Behind a welding robot's elbow there is an 84 mm opening that has to be closed. The same piece holds the rear end of a steel pipe for the torch cable, 25 mm outside and 446 mm long.

Measure from the pipe's axis, which is also the opening's centre. The casting's rear face is flat and has four M5 threads: 50 mm to the right and 54 mm to the left at 15 mm above the axis, and 28 mm right and 32 mm left at 85 mm above. The top of a gear box lies 28 mm below the axis, and a wire feeder stands 10 mm behind the face. The feeder's shelf, 6 mm thick, lies on the gear box and ends 3 mm behind the face. The pipe begins 6 mm behind the face.

The forearm rolls round the pipe, whose far end runs in a plastic bush with 0.5 mm of play. The pipe weighs 0.4 kg and otherwise sees only the cable's drag. Once the feeder and its shelf are off, pipe and plate are drawn out together to the rear. Thirty a year.

The loads are tiny, so a flat sheet does both jobs. I cut it by laser from 2 mm S235, which welds to the steel pipe, and leave it unbent.

The pipe goes through a 25.2 mm hole, close enough to centre it for welding. In 2 mm of sheet it can still lean 4 degrees, which is 30 mm at its far end, so a simple jig holds it square while it is welded, with 4 mm standing out behind the plate. Thin sheet also gives a little, so the pipe's far end can find its bush even if the weld has pulled it slightly out of square. A thick plate would force it against the bush.

The lower edge stops 27 mm below the axis, 1 mm clear of the gear box, and the 2 mm sheet stays 1 mm clear of the shelf. The plate is 128 mm wide and covers the opening but for a slit 1 mm high and 63 mm long over the gear box, which the shelf's edge screens. Its upper corners are rounded. Four 6 mm holes give the M5 screws 0.5 mm all round, for the same alignment.

The edges are tumbled before welding. Plate and pipe are then powder coated as one piece. The pipe's last 15 mm are masked, and greased instead, since they run in the bush: powder there would take up some of the play and rub off.

The part in build123d (millimetres):

```python
"""Elbow rear plate. x to the left, y upward, z forward to the casting; the pipe's axis is at x = 0, y = 200."""

import math
from build123d import *

ELBOW_RISE = 200
LEAD_IN = 0.5
EDGE_BREAK = 0.5  # the chamfer that is ground on a plate's cut edges where a hand meets them
PITCH = {3: 0.5, 4: 0.7, 5: 0.8, 6: 1, 8: 1.25, 10: 1.5, 12: 1.75, 16: 2}
TAP_DRILL = {3: 2.5, 4: 3.3, 5: 4.2, 6: 5, 8: 6.8, 10: 8.5, 12: 10.2, 16: 14}
BIG_DOWEL = (10, 24)
X = Vector(1, 0, 0)
Y = Vector(0, 1, 0)
Z = Vector(0, 0, 1)
UP, DOWN = (Align.CENTER, Align.CENTER, Align.MIN), (Align.CENTER, Align.CENTER, Align.MAX)


def frame(at, way=Z, x=None):
    """A place whose z axis points along way."""
    way = Vector(way)
    return Plane(origin=at, x_dir=x or (Y if abs(way.X) > 0.9 else X), z_dir=way).location


def machine(cuts):
    """Takes the features out of the part being built, like ones together."""
    kinds = {}
    for c in cuts:
        kinds.setdefault((c.kind, c.d, c.depth, c.through), []).append(frame(c.at - c.way * c.depth, c.way))
    for (kind, d, depth, through), floors in kinds.items():
        with Locations(*floors):
            if isinstance(d, tuple):
                block((-d[0] / 2, d[0] / 2), (-d[1] / 2, d[1] / 2), (0, depth), *d[2:], mode=Mode.SUBTRACT)
            elif kind == "cone":
                Cone(0, d / 2, depth, align=UP, mode=Mode.SUBTRACT)
            else:
                Cylinder(d / 2, depth, align=UP, mode=Mode.SUBTRACT)
            if kind in ("mark", "ream") and d <= BIG_DOWEL[0] and not through:
                drill = d - 0.2 * (kind == "ream")
                Cone(0, drill / 2, 0.3 * drill, align=DOWN, mode=Mode.SUBTRACT)  # the drill's point
            if kind == "fit":
                with Locations(Z * depth):
                    Cone(d / 2, d / 2 + LEAD_IN, LEAD_IN, align=DOWN, mode=Mode.SUBTRACT)
            if kind == "tap" and not through:
                Cylinder(TAP_DRILL[d] / 2, 3 * PITCH[d], align=DOWN, mode=Mode.SUBTRACT)


def block(xs, ys, zs, r=0, along=Axis.Z, mode=Mode.ADD):
    """A block between these limits, its edges along one axis rounded."""
    solid = Solid.make_box(xs[1] - xs[0], ys[1] - ys[0], zs[1] - zs[0], Plane(origin=(xs[0], ys[0], zs[0])))
    add(solid.fillet(r, solid.edges().filter_by(along) if along else solid.edges()) if r else solid, mode=mode)


def outline(points, r=0, grow=0):
    """A face in XY through points (x, y) or (x, y, corner radius), grown all round by grow."""
    ps = [Vector(p[0], p[1]) for p in points]
    turn = math.copysign(1, sum(a.cross(b).Z for a, b in zip(ps, ps[1:] + ps[:1])))
    ends, edges = [], []
    for k, p in enumerate(ps):
        a, b = (ps[k - 1] - p).normalized(), (ps[(k + 1) % len(ps)] - p).normalized()
        half, convex = math.acos(a.dot(b)) / 2, math.copysign(1, b.cross(a).Z) * turn
        inward, radius = (a + b).normalized(), points[k][2] if len(points[k]) > 2 else r
        p, radius = p - inward * (convex * grow / math.sin(half)), max(radius + convex * grow, 0.5) if radius else 0
        ends.append((p + a * (radius / math.tan(half)), p + inward * (radius / math.sin(half) - radius), p + b * (radius / math.tan(half))))
    for (start, middle, end), following in zip(ends, ends[1:] + ends[:1]):
        if (start - end).length > 1e-6:
            edges.append(Edge.make_three_point_arc(start, middle, end))
        if (following[0] - end).length > 1e-6:
            edges.append(Edge.make_line(end, following[0]))
    return Face(Wire(edges))


HEAD_REAR_X = 130
REAR_PLATE_SCREWS = [Vector(HEAD_REAR_X, y, z) for y, z in ((-50, 215), (54, 215), (-28, 285), (32, 285))]
PIPE_D = 25
REAR_PLATE_T = 2
points = [(-62, 173), (66, 173), (66, 290, 20), (40, 324, 14), (-36, 324, 14), (-62, 290, 20)]
t = REAR_PLATE_T
holes = [(p.Y, p.Z, 6) for p in REAR_PLATE_SCREWS] + [(0, ELBOW_RISE, PIPE_D + 0.2)]
cuts = ()
r = 0
windows = ()
broken = False

with BuildPart() as part:
    with BuildSketch():
        add(points if isinstance(points, Face) else outline(points, r))
        for x, y, d in holes:
            with Locations((x, y)):
                Circle(d / 2, mode=Mode.SUBTRACT)
        for window in windows:
            add(window, mode=Mode.SUBTRACT)
    extrude(amount=t, dir=Z)
    if broken:
        chamfer([edge for face in part.faces().filter_by(Axis.Z) for edge in face.outer_wire().edges()], EDGE_BREAK)
    machine(cuts)

result = part.part
```
